- One of two legs that hold an upright sheet partition above the tray of an analyzer cart; 240 a year.
- Datum: the tray's top face, z = 0. The tray is 2 mm thick and may be drilled up to 20 mm.
- The partition is 2 mm sheet. Its lower edge is at z = 143 and its top at z = 580. The leg stands against its flat rear face.
- The partition carries two small reagent bottles. Someone changing one may lean on it with 50 N at z = 353; take one leg as carrying all of it.
- Reagent drips collect on the tray, which is hosed down.
- A stay ties the partition to the card rack at z = 570, 15 mm to the side of one leg's axis. The other leg stands over a 20 mm square bearer, which is welded to the tray's underside.

Bending at the tray decides this leg: 50 × 353 = 17.7 N m. A 16 mm tube with a 2 mm wall has 275 mm³, so the stress is 64 MPa, well inside what 304 takes. Solid bar would add weight, and strength that this load does not need.

The tray is weaker than the tube. Round a free-standing leg the same moment would put 6 × 17 650 / (2π × 8 × 2²) = 530 MPa into the 2 mm sheet, and 304 yields at about 210 MPa. The stay prevents that: it takes 50 × 353 / 570 = 31 N and leaves 19 N at the tray, which then need not hold the partition up by bending. The bearer stiffens the tray under the leg that is farther from the stay. Nobody may lean on the partition until the stay is screwed in.

The tube is sawn to 262 mm. Its lower end passes through the 2 mm tray and finishes flush below, so it can be welded all round without a foot plate. A jig holds it square for welding, because 0.2 mm of play in a 2 mm sheet would let its top lean by 26 mm. The upper end reaches z = 260 and so lies along the partition for 117 mm. Welds over that length hold the sheet upright.

No holes or threads are needed, and a cut at each end finishes the piece.

The part in CadQuery (millimetres):

```python
"""Partition leg. Here z = 0 is its lower end, flush with the tray's underside and 2 mm below the brief's datum."""

import cadquery as cq

SHEET = 2
TRAY_T = SHEET
LEG_D, LEG_H = 16, 260

bore = LEG_D - 4
d = LEG_D
high = LEG_H + TRAY_T

result = cq.Workplane("XY").circle(d / 2).circle(bore / 2).extrude(high)
```
